- Roof and operating panel of a free-standing control cabinet for a stone router.
- Datum: floor, and the front face of the shut door; distances up and back.
- Side walls: inner faces 510 apart. Back wall: outer face 268 back. Overall height 950.
- The door's top edge is 820 up. Its sponge seal, 500 wide, presses backward on a face 20 back, up to a height of 815.
- Five controls in one row, each on a 22 mm stem: two buttons with 46 mm rings, a selector of 30 mm, a keypad 52 × 66, a main switch 64 × 64. Each needs 42 mm behind the panel, plus wiring.
- Used standing, often with wet hands; dust and splashes around.
- 120 a year.

Roof, panel, ledge and sealing face can all be one folded strip, which leaves no seam between roof and panel. It is 2 mm DC01, laser cut, bent three times, welded between the side walls and powder coated with the cabinet.

From the back wall the roof runs 93 mm forward. The panel then drops 130 mm while coming 41 mm forward, so it leans back about 17° and faces up toward a standing user, yet stays steep enough for water to run off. Its 136 mm slope takes the 66 mm keypad with room for fingers. Behind it, the stems end about 70 mm short of the back wall, leaving space for wires.

A ledge at 820 mm meets the door's top, and a 20 mm lip turned down from it gives the seal its landing.

Five 22.5 mm holes stand in one row, spaced so that the widest controls, keypad and main switch, are 34 mm apart.

CAD program (FreeCAD, mm):

```python
"""Cabinet top."""

import math

import FreeCAD as App
import Part
from FreeCAD import Vector

X = Vector(1, 0, 0)
PANEL_HOLE = 22.5
CAB_HALF, CAB_T, CAB_FRONT, CAB_BACK, CAB_LOW, CAB_LEDGE, CAB_TOP = 257, 2, 20, 268, 70, 820, 950
CAB_IN = CAB_HALF - CAB_T
CAB_LINE = [(CAB_BACK, CAB_LOW), (CAB_BACK, CAB_TOP), (175, CAB_TOP), (134, CAB_LEDGE), (CAB_FRONT, CAB_LEDGE), (CAB_FRONT, 800)]
CONSOLE = Vector(0, (CAB_LINE[2][0] + CAB_LINE[3][0]) / 2, (CAB_TOP + CAB_LEDGE) / 2)
CONSOLE_NORMAL = Vector(0, CAB_LEDGE - CAB_TOP, CAB_LINE[2][0] - CAB_LINE[3][0]).normalize()
START_X, STOP_X, SELECTOR_X, KEYPAD_X, ISOLATOR_X = -176, -86, 10, 93, 185


def inset(points, by):
    """An open line moved to its left."""
    lefts = [X.cross(b - a).normalize() for a, b in zip(points, points[1:])]
    return [p + (a + b) * (by / (1 + a.dot(b))) for p, a, b in zip(points, [lefts[0], *lefts], [*lefts, lefts[-1]])]


def rounded(points, radii):
    """A closed outline with an arc at each corner that has a radius."""
    edges = []
    start = points[0]
    for i in range(1, len(points)):
        p, r = points[i], radii[i]
        if r == 0:
            edges.append(Part.LineSegment(start, p).toShape())
            start = p
            continue
        a = (points[i - 1] - p).normalize()
        b = (points[i + 1] - p).normalize()
        half = a.getAngle(b) / 2
        reach = r / math.tan(half)
        middle = p + (a + b).normalize() * (r / math.sin(half) - r)
        edges.append(Part.LineSegment(start, p + a * reach).toShape())
        edges.append(Part.Arc(p + a * reach, middle, p + b * reach).toShape())
        start = p + b * reach
    edges.append(Part.LineSegment(start, points[0]).toShape())
    return Part.Wire(edges)


def fold(line, t):
    """Sheet folded along a line, with the metal to its left and an inside radius of one thickness."""
    outer = [Vector(-CAB_IN, y, z) for y, z in line]
    inner = inset(outer, t)
    outer_radii, inner_radii = [0], [0]
    for a, p, b in zip(outer, outer[1:], outer[2:]):
        left = (p - a).cross(b - p).x > 0
        outer_radii.append(2 * t if left else t)
        inner_radii.append(t if left else 2 * t)
    outer_radii.append(0)
    inner_radii.append(0)
    return Part.Face(rounded(outer + inner[::-1], outer_radii + inner_radii[::-1]))


part = fold(CAB_LINE[1:], CAB_T).extrude(X * (2 * CAB_IN))

# The cutters stand out of the sheet by one thickness on each side
holes = [
    Part.makeCylinder(PANEL_HOLE / 2, 3 * CAB_T, CONSOLE + X * x + CONSOLE_NORMAL * CAB_T, CONSOLE_NORMAL * -1)
    for x in (START_X, STOP_X, SELECTOR_X, KEYPAD_X, ISOLATOR_X)
]

result = part.cut(holes)
Part.show(result)
```
